- Job: stiffen the 3 mm floor of a wheeled instrument lengthwise, one bearer on each side, and join its front and rear cross beams.
- Datum: x from the middle, y from the front face rearward, z from the ground. Floor underside at z 152.
- Front beam: rear face at y 67, z 82 to 152. Rear beam: front face at y 510, z 122 to 152.
- A 30 kg vacuum pump stands on the floor on four mounts at x ±86, y 125 and 385. Their M8 nuts under the floor reach x ±93.5.
- Cover hooks come through the floor from x ±143.6 outward.
- Each front post brings up to about 450 N (estimate) through a short stub into the bearer's outer side at y 92.
- Indoors, with jolts from 10 mm sills.
- 1,200 a year, two per trolley.

Between the cross beams the floor spans 443 mm. Taken as a plain 3 mm plate with the pump's 294 N at mid-span, it would sag about 3.5 mm. Two 25 x 25 x 2 mm square tubes under it bring that to about 0.08 mm.

Half the pump on one bearer gives 147 × 443 / 4 = 16 N m, about 15 MPa at the weakest section; the posts, near its end, add less, so S235 is ample. The tube is sawn square, welded to floor and beams, and powder coated with the frame.

At 25 mm high it stays within the rear beam's 30 mm. I centre it at x 118. That is close to the pump's mounts, yet leaves 12 mm to their nuts for a socket and 13 mm to the cover hooks on the other side.

Both ends are shut by the beams, so a 4 mm vent in the underside lets air out in welding and stoving.

CAD program (CadQuery, mm):

```python
"""Floor bearer.

y runs from the trolley's front face; x and z start at the tube's own axis,
which lies at x 118 or -118 and z 139.5 on the trolley.
"""

import cadquery as cq

DEPTH = 585
BEAM_W = 70
BEAM_H = 30
VENT_D = 4
POST = 25
TUBE_WALL = 2
AXLE_Y = 52
CASTOR_Y = 545


def box_section(w, h, wall, start, end):
    """A rounded square tube along y, between two places on that axis."""
    plane = cq.Workplane("XZ", origin=(0, start, 0))
    outside = plane.rect(w, h).extrude(start - end).edges("|Y").fillet(1.5 * wall)
    inside = (
        plane.rect(w - 2 * wall, h - 2 * wall)
        .extrude(start - end)
        .edges("|Y")
        .fillet(wall / 2)
    )
    return outside.cut(inside)


vent = (
    cq.Workplane("XY", origin=(0, DEPTH / 2, -POST / 2))
    .circle(VENT_D / 2)
    .extrude(TUBE_WALL)
)

result = box_section(
    POST, POST, TUBE_WALL, AXLE_Y + BEAM_H / 2, CASTOR_Y - BEAM_W / 2
).cut(vent)
```
